- 160,000 a year, 80 in each freezer drawer.
- Job: line a hole in the drawer's steel deck, keep a 15 mL tube upright and shield it from the cut edge.
- Hole: 20.2 mm in sheet 0.8 mm thick, at a pitch of 25.4 x 28.5 mm. Datum: deck's top face, hole's axis.
- Tube: 16.9 mm in diameter, with a 22 mm cone at its foot. The standard hole for it is 17.2 to 17.5 mm with a lead-in of at least 0.5 mm.
- The tube's tip rests on a 1 mm cross wire under the hole's middle, 84.2 mm below the deck's top. Wires lie 6.35 mm apart, so the tip must stay within 3.2 mm of its wire.
- Room: 25.2 mm across above the deck, up to 10 mm high; below it, 60 mm deep.
- Fitted by hand from above, warm, once. Must not lift out with the tube.
- -80 to 121 °C, ethanol.

At 160,000 a year with a snap fit, this is an injection moulding. PP bears the autoclave and ethanol. It turns brittle in the cold, but its snaps bend only once, at warm assembly.

Sleeve length decides whether the tip stays on its wire. A 17.5 mm bore leaves 0.6 mm, and with a 22 mm sleeve the tip strays 0.3 + 0.6 x 62/22 = 2.0 mm, or about 2.6 mm with the bush's own play. Half the length would let it into the openings.

The bore widens upward by 0.5° for draft. Six straight ribs keep the 17.5 mm guide over its length, and a 1 mm lead-in finds the cone.

A 24.8 mm rim bears on the deck and clears its neighbours by 0.6 mm. Two fingers rise from the sleeve between slots. Their barbs catch 0.5 mm past the hole's edge. The shoulders slope by 0.3 mm, so the barbs spring out under the sheet yet leave only 0.1 mm of play. The slots flare by 15° so that the mould halves release them.

The part in build123d (millimetres):

```python
"""Bush. Snap bush; origin under its rim. Its sleeve keeps the tube upright, and two fingers catch under the plate."""

from math import radians, tan
from build123d import *

PLATE_HOLE = 20.2
BORE, LEAD_IN = 17.5, 1  # tube 15 hole: 17.2 to 17.5, here 17.5 clear from top to foot
BORE_DRAFT, RIBS, RIB_W = 0.5, 6, 1.5  # the bore widens upward between straight ribs, which guide the tube
RIM_D, RIM_H, RIM_R = 24.8, 2.5, 0.8
SLOT_W, SLOT_R = 2, 0.5
SLOT_FLARE = 15  # outward, for draft and blunt edges in the mould
SLEEVE_D, SLEEVE_L, NOSE, NOSE_L = 20, 22, 0.5, 1.5
FINGER_W, FINGER_L, FINGER_GAP, BARB, BARB_LAND = 10.4, 7.5, 0.9, 0.6, 0.5
BARB_DROP = 0.3  # a barb's shoulder falls away from the hole's edge, so that it springs out under the sheet and leaves little play
FACE_DRAFT = 0.1  # under rim and foot, for a mould that parts along the axis
UP = (Align.CENTER, Align.CENTER, Align.MIN)


def bush_bore():
    """The room in a bush: a drafted bore with guide ribs and a lead-in."""
    mouth = BORE / 2 + (SLEEVE_L + RIM_H) * tan(radians(BORE_DRAFT))
    with BuildPart() as bore:
        with Locations((0, 0, -SLEEVE_L)):
            Cone(BORE / 2, mouth, SLEEVE_L + RIM_H, align=UP)
            with PolarLocations(BORE / 2, RIBS, start_angle=90):
                Box(LEAD_IN, RIB_W, SLEEVE_L + RIM_H, align=(Align.MIN, Align.CENTER, Align.MIN), mode=Mode.SUBTRACT)
        with Locations((0, 0, RIM_H - 2 * LEAD_IN)):
            Cone(BORE / 2 - LEAD_IN, BORE / 2 + LEAD_IN, 2 * LEAD_IN, align=UP)
    return bore.part


wall, root, crest = SLEEVE_D / 2, -FINGER_GAP - FINGER_L, -FINGER_GAP - BARB_DROP
with BuildPart() as bush:
    with BuildSketch(Plane.XZ):
        Polygon((0, -SLEEVE_L), (BORE / 2 - NOSE, -SLEEVE_L), (wall - NOSE, FACE_DRAFT - SLEEVE_L), (wall, NOSE_L - SLEEVE_L),
                (wall, 0), (RIM_D / 2, FACE_DRAFT), (RIM_D / 2, RIM_H), (0, RIM_H), align=None)
    revolve(axis=Axis.Z)
    fillet(bush.edges().sort_by(Axis.Z)[-1], RIM_R)
    add(bush_bore(), mode=Mode.SUBTRACT)
    with BuildPart():
        with BuildSketch(Plane.XZ):
            Polygon((wall, root), (wall + BARB, crest - BARB_LAND), (wall + BARB, crest), (PLATE_HOLE / 2, -FINGER_GAP),
                    (wall, -FINGER_GAP), align=None)
        revolve(axis=Axis.Z)
        Box(RIM_D, FINGER_W, 2 * SLEEVE_L, mode=Mode.INTERSECT)
    for x in (BORE / 4, RIM_D / 2):
        with BuildSketch(Plane.YZ.offset(x)) as slots:
            Rectangle(FINGER_W + 2 * (SLOT_W + (x - BORE / 4) * tan(radians(SLOT_FLARE))), -root, align=(Align.CENTER, Align.MAX))
            with Locations((0, -FINGER_GAP)):
                Rectangle(FINGER_W, FINGER_L, align=(Align.CENTER, Align.MAX), mode=Mode.SUBTRACT)
            fillet(slots.vertices().group_by(Axis.Y)[0], SLOT_R)
    mirror(loft(ruled=True, mode=Mode.SUBTRACT), about=Plane.YZ, mode=Mode.SUBTRACT)

result = bush.part
```
